The lid of a rack drawer holds a sliding pin that latches into a block on the frame. Positions are in mm along the pin's axis, from the block's face, positive into the lid, with the pin latched.

- Block: groove 6 wide and 4.6 deep. The edge of the wall that takes the pull lies at -0.7. When the drawer is pushed home, a 25° ramp presses the pin in.
- Two plastic bushes, bore 5.06: at 5 to 10 and at 58.5 to 63.5.
- A thumb slider's lug, 3 thick, bore 5.2, at 26.5 to 29.5. It moves the pin 7 inward and must carry it both ways.
- A coil spring, 5.8 inside and 7 outside, pushes the pin outward. It bears on the inner bush and needs a seat on the pin near the lug.
- Withdrawn, the pin must clear the block by at least 2.
- Pull on the latched pin: 150 N, across its axis.
- 2,000 a year.

All of this is round, so the pin is turned from 5 mm free-cutting steel, 11SMnPb30, and plated.

It is 69 mm long. The nose reaches 4 mm into the groove, 0.6 short of its floor, and withdraws to 3 mm clear of the block. The tail ends 1.5 mm beyond the inner bush, so both bushes guide it over the whole stroke.

The nose is rounded to 2 mm so that it rides up the ramp. The groove's wall touches the pin from 0.7 mm below the block's face, which leaves 1.3 mm of full diameter to bear on. With a lever of 6.35 mm to the outer bush, the outer clip groove is stressed most: 150 x 6.35 x (35.3 / 56) / 6.28 = 96 MPa.

Two grooves, 4 mm in diameter and 0.74 wide, take standard retaining clips on either side of the lug. The inner clip is also the spring's seat, so the pin needs no shoulder and slides in from one end.

CAD program (CadQuery, mm):

```python
"""Lock pin. The nose lies on z = 0."""

import cadquery as cq

BAR_HALF = 210
PIN_D = 5
PIN_L = 69
NOSE_R = 2
THROW = 7
PIN_NOSE = -BAR_HALF - THROW - 0.5
LUG_X, LUG_T, CLIP_T, GROOVE_D = -185.5, 3, 0.7, 4
CLIP_X = (LUG_X - LUG_T / 2 - 0.1 - CLIP_T, LUG_X + LUG_T / 2 + 0.1)


def make_ring(bore, outer, height):
    return cq.Workplane("XY").circle(outer / 2).circle(bore / 2).extrude(height)


pin = (
    cq.Workplane("XY")
    .circle(PIN_D / 2)
    .extrude(PIN_L)
    .faces("<Z")
    .edges()
    .fillet(NOSE_R)
    .faces(">Z")
    .edges()
    .chamfer(0.5)
)
groove = make_ring(GROOVE_D, PIN_D + 1, CLIP_T + 0.04)  # DIN 6799 grooves
for x in CLIP_X:
    pin = pin.cut(groove.translate((0, 0, x - PIN_NOSE - 0.02)))

result = pin
```
